A pallet truck's lifting frame is guided by two links, and a pin at each end of each link makes four per truck, 400 a year.

Measured from the link's mid-plane: the link is 25 mm thick and has PTFE-lined bushes with a 20 mm bore. Two steel lugs, reamed to 20 mm, stand from 17 to 32 mm on either side. The pin must not turn or wander in the lugs. Each lug has a 5 mm cross hole, 24.5 mm from the mid-plane, and a spring pin goes in the outer lug's.

The link swings about 47° at each lift, several hundred times a day, dry. Allow 3 kN, braking included.

For repairs, note that some of these pins come out only towards the truck's middle, and nobody can get a punch behind them. The end without the spring pin faces that way, and those pins have 75 mm free beyond it.

The lined bushes run dry, so the pin must be hard and smooth. It is bright 42CrMo4 bar, faced, hardened and ground to 19.96, which leaves 0.04 of play in the nominal 20 bores.

The load is easy. With 1.5 kN at each lug and about 16 mm between lug and bush centres, the pin bends with 24 N m, or 31 MPa.

It is 68 long, so 2 mm shows outside each lug and the whole lug width bears. A 5 mm hole across the pin, 24.5 from the middle, takes the spring pin. That stops it turning and sliding, so the wear stays in the replaceable bushes.

The other end has an M8 thread 14 deep, because a pin that cannot be punched out has to be pulled. The 1 mm chamfers lead it through lugs, shims and bushes. Thread and cross hole are cut before hardening.

CAD program (OpenSCAD, mm):

```openscad
/* Link pin. */

$fn = 96;

PITCH = 1.25;
SHAFT_PLAY = 0.04;

LUG_T = 15;
LINK_T = 25;
SMALL_PIN = 20;
BUSH_WALL = 1.5;
CROSS = 5;  // cross pins
PULLER = [8, 14];  // thread and depth for a puller
WELD_PLAY = 3;  // gap between bush flange and lug, at each side of the link; shims take up most of it at the link's end on the truck's body
LUG_IN = LINK_T / 2 + BUSH_WALL + WELD_PLAY;
LUG_MID = LUG_IN + LUG_T / 2;
LUG_OUT = LUG_IN + LUG_T;
PIN_END = LUG_OUT + 2;

// A round bar with broken outer edges.
module bar(d, start, end, c) {
    rotate_extrude()
        polygon([
            [0, start], [d / 2 - c, start], [d / 2, start + c],
            [d / 2, end - c], [d / 2 - c, end], [0, end]
        ]);
}

function drill_depth(depth) = depth + 3 * PITCH;

// Blind thread; z points out of the metal.
module tapped(d, depth) {
    core = (d - PITCH) / 2;
    floor_z = -drill_depth(depth);
    rotate_extrude()
        polygon([
            [0, 1], [d / 2, 1], [d / 2, -depth], [core, -depth],
            [core, floor_z], [0, floor_z - 0.6 * core]
        ]);
}

// The hole of a cross pin, in the plane of a plate, through the middle of a pivot.
module cross_hole(d, z) {
    translate([0, 0, z])
        rotate([90, 0, 0])
            cylinder(h = 140, d = d, center = true);
}

module pivot_pin(d, start, end, cross_at, cross) {
    difference() {
        bar(d - SHAFT_PLAY, start, end, 1);
        cross_hole(cross, cross_at);
    }
}

difference() {
    pivot_pin(SMALL_PIN, -PIN_END, PIN_END, LUG_MID, CROSS);
    translate([0, 0, -PIN_END])
        rotate([180, 0, 0])
            tapped(PULLER[0], PULLER[1]);
}
```
